One a year: the uppermost floor of an indoor robot. It stands on posts and carries about 1 kg of equipment. Coordinates (x, y) are in mm from its centre; the front is −y.

- Posts, M4 screws: (±143, −60), (±132, 106), (±78, 146).
- Camera mast, 16 mm square at (0, −65), M3 screws: (−4, −69), (4, −61).
- Radio, M3 screws: x = 22 and 70, y = −119 and −47.
- Small units, M3 screws in pairs: (34 and 62, −142), (108 and 136, −104), (120 and 148, −18), (−126, 1 and 29).
- Cable clips, M3 screws: (61, 137), (−26, 148), (−145, 39), (0, −32).
- Stop button, 16 mm bush: (75, 110), struck with up to 100 N.
- The parked arm's wrist needs a round-ended channel, 70 mm wide about x = −55, open from the front back to y = −51.
- Leads pass between above and below. Weight this high must be low.

Weight counts most here, because it raises the robot's mass centre. I use one 3 mm plate of 6061-T6, 364 mm across, which reaches just past the outermost posts. It is laser cut, so extra openings cost little.

Six round holes of 46 mm take out 6 × 1,662 mm² × 3 mm of metal, about 80 g, and leads can pass through them. They lie at the centre and on a 174 mm circle. The sixth place on that circle falls in the wrist's notch and is left out.

The notch is 76 mm wide and ends at y = −48, which leaves 3 mm round the wrist's channel. Its mouth is rounded to 12 mm.

The stop button lies 36 mm from the nearest post. A 100 N blow gives at most 3.6 N m there, or 68 MPa on a 40 mm strip less the 4.5 mm screw hole. Units are screwed from the far side through 3.4 mm holes; only the cable clips use threads in the plate.

CAD program (build123d, mm):

```python
"""Top deck. Lightened by round holes, and notched where the parked wrist lies."""

import math
from build123d import *

SIDES = (-1, 1)
CLEAR = {2.5: 2.9, 3: 3.4, 4: 4.5, 5: 5.5, 10: 11}  # ISO 273, medium


def both(*points):
    """The points, and their mirror images across the centre line."""
    return [(side * x, y) for x, y in points for side in SIDES]


def corners(dx, dy, about=(0, 0)):
    return [(about[0] + i * dx / 2, about[1] + j * dy / 2) for i in SIDES for j in SIDES]


def polar(r, angle, about=(0, 0)):
    return about[0] + r * math.cos(math.radians(angle)), about[1] + r * math.sin(math.radians(angle))


def ring(d, count, start=0):
    return [polar(d / 2, start + k * 360 / count) for k in range(count)]


DECK_T = 3
TOP_D = 364
UPPER_POSTS = both((143, -60), (132, 106), (78, 146))
TOP_HOLE_D, TOP_HOLE_PCD = 46, 174
NOTCH_X, NOTCH_Y, NOTCH_W = -55, -86, 76
MAST_Y = -65
MAST_SCREWS = [(-4, -4), (4, 4)]
STOP_AT = (75, 110)
STOP_BUSH = 16
RADIO_AT = (46, -97)
RADIO_HOLES = corners(48, 72, (0, 14))
CAMERA_SUPPLY_AT, CAPTURE_AT = (48, -142), (-126, 15)
TERMINALS = [(122, -104), (134, -18)]
UNIT_SCREW = 14
CLIPS = [(*polar(150, angle), angle) for angle in (66, 100, 165)]  # the clips that lead the camera's cable round the top deck
EYE_CLIP = (0, -32, -90)  # that of the hand camera's lead, under the top deck


def moved(points, by):
    return [(x + by[0], y + by[1]) for x, y in points]


def circles(d, points):
    """Cuts round holes in the sketch in hand."""
    with Locations(*points):
        Circle(d / 2, mode=Mode.SUBTRACT)


def blend(sketch, radius, where):
    """Rounds those corners of the sketch in hand for which where(x, y) holds."""
    fillet([v for v in sketch.vertices() if where(v.X, v.Y)], radius)


UNITS_ON_TOP = [(x + side * UNIT_SCREW, y) for x, y in (CAMERA_SUPPLY_AT, *TERMINALS) for side in SIDES]
CAPTURE_SCREWS = moved([(0, -UNIT_SCREW), (0, UNIT_SCREW)], CAPTURE_AT)

with BuildPart() as deck:
    with BuildSketch() as plan:
        Circle(TOP_D / 2)
        with Locations((NOTCH_X, NOTCH_Y - TOP_D / 2)):
            SlotCenterToCenter(TOP_D, NOTCH_W, rotation=90, mode=Mode.SUBTRACT)
        blend(plan, 12, lambda x, y: y < NOTCH_Y - 20)
        circles(TOP_HOLE_D, [(0, 0)] + [(x, y) for x, y in ring(TOP_HOLE_PCD, 6) if math.dist((x, y), (NOTCH_X, NOTCH_Y)) > NOTCH_W / 2])
        circles(CLEAR[4], UPPER_POSTS)
        circles(CLEAR[3], moved(MAST_SCREWS, (0, MAST_Y)) + moved(RADIO_HOLES, RADIO_AT) + UNITS_ON_TOP + CAPTURE_SCREWS)
        circles(STOP_BUSH + 0.3, [STOP_AT])
        circles(3, [clip[:2] for clip in (*CLIPS, EYE_CLIP)])  # M3
    extrude(amount=-DECK_T)

result = deck.part
```
